The elbow motor of an industrial arm is built into a round can. This piece closes the can's rear end, carries the rotor's rear bearing and holds the brake. Sizes count rearward from the can's end face.

- Can: 89 mm outside, 70 mm bore, four M4 tie screws on a 79 mm circle that run through to the gear in front.
- Bearing: 35 × 47 × 7 mm, front face at 1 mm. Its inner ring is pressed on the shaft, so its outer ring must float, under a wave washer that needs 1.5 mm.
- Brake: 86 mm across, flat face at 11 mm, three M3 screws on a 72 mm circle, 4 Nm.
- The gap between rotor and stator is only 0.5 mm a side, at up to 5,100 rpm.
- The hollow shaft passes through.
- 1,200 a year.

With 0.5 mm round the rotor, what matters is that the bearing seat is concentric with the can. I turn the piece from 6061 and cut the spigot and the bearing seat in one chucking.

The spigot is 69.98 mm across and reaches 2.5 mm into the can. The seat is 47.01 mm, so the outer ring can slide. It ends 1.5 mm behind the bearing, where a lip with a 41 mm opening backs the wave washer.

The brake needs a flat face at 11 mm, so the tie screws' heads are sunk 5.5 mm, which leaves 5.5 mm under them. Their recesses come within 1.25 mm of the rim.

The three brake threads are 7 mm deep and blind, so no chips or screw ends reach the winding. They sit 15° or more from the tie screws, which keeps about 5 mm of metal between them. The holes are milled afterwards.

CAD program (CadQuery, mm):

```python
"""J3 end shield."""

import math
import cadquery as cq

CLOSE_FIT = 0.02  # play of the pilots and hubs that centre a fast shaft, H7/h6
TIGHT = 0.01  # interference of a bearing's fast ring, and play of its floating one
LEAD_IN = 0.5
CAN, PCD, STATOR = 89, 79, 70
SHOULDER_GAP = 1
REAR_BEARING = (35, 47, 7)  # 6807
WAVE_GAP = 1.5
SHIELD_THICK, SHIELD_SUNK, SHIELD_SPIGOT = 11, 5.5, 2.5
BRAKE_PCD = 72
POINT = math.tan(math.radians(20))  # a 140 degree drill's point, over its radius
RUN_OUT = 3  # pitches of plain hole under a blind thread


def turned(profile):
    """Revolves corners (radius, height) about the z axis."""
    return cq.Workplane("XZ").polyline(profile).close().revolve(360, (0, 0, 0), (0, 1, 0))


def stepped(steps, start, bore=False):
    """Corners of a row of (diameter, z of its end), with a lead-in at both ends."""
    points, z = [], start
    for d, end in steps:
        points += [(d, z), (d, end)]
        z = end
    less = 2 * LEAD_IN * (-1 if bore else 1)
    (d0, z0), (d1, z1) = points[0], points[-1]
    return [(d0 - less, z0), (d0, z0 + LEAD_IN), *points[1:-1], (d1, z1 - LEAD_IN), (d1 - less, z1)]


def tapped_hole(d, pitch, depth):
    """A cutter for a blind thread, down from the origin."""
    r, pilot = d / 2, (d - pitch) / 2
    floor = -depth - RUN_OUT * pitch
    return turned([(0, 0), (r, 0), (r, -depth), (pilot, -depth), (pilot, floor), (0, floor - pilot * POINT)])


_, outer, wide = REAR_BEARING
outside = stepped([(STATOR - CLOSE_FIT, 0), (CAN, SHIELD_THICK)], -SHIELD_SPIGOT)
inside = stepped([(outer + TIGHT, SHOULDER_GAP + wide + WAVE_GAP), (outer - 6, SHIELD_THICK)], -SHIELD_SPIGOT, True)
piece = turned([(d / 2, z) for d, z in outside + inside[::-1]])

# tie screws, with sunk heads
piece = (
    piece.faces(">Z")
    .workplane(origin=(0, 0, SHIELD_THICK))
    .polarArray(PCD / 2, 45, 360, 4)
    .cboreHole(4.5, 7.5, SHIELD_SUNK)
)

# brake screws
brake_screw = tapped_hole(3, 0.5, 7).val()
brake_screws = (
    cq.Workplane("XY", origin=(0, 0, SHIELD_THICK))
    .polarArray(BRAKE_PCD / 2, 60, 360, 3)
    .eachpoint(lambda loc: brake_screw.moved(loc), True)
)

result = piece.cut(brake_screws)
```
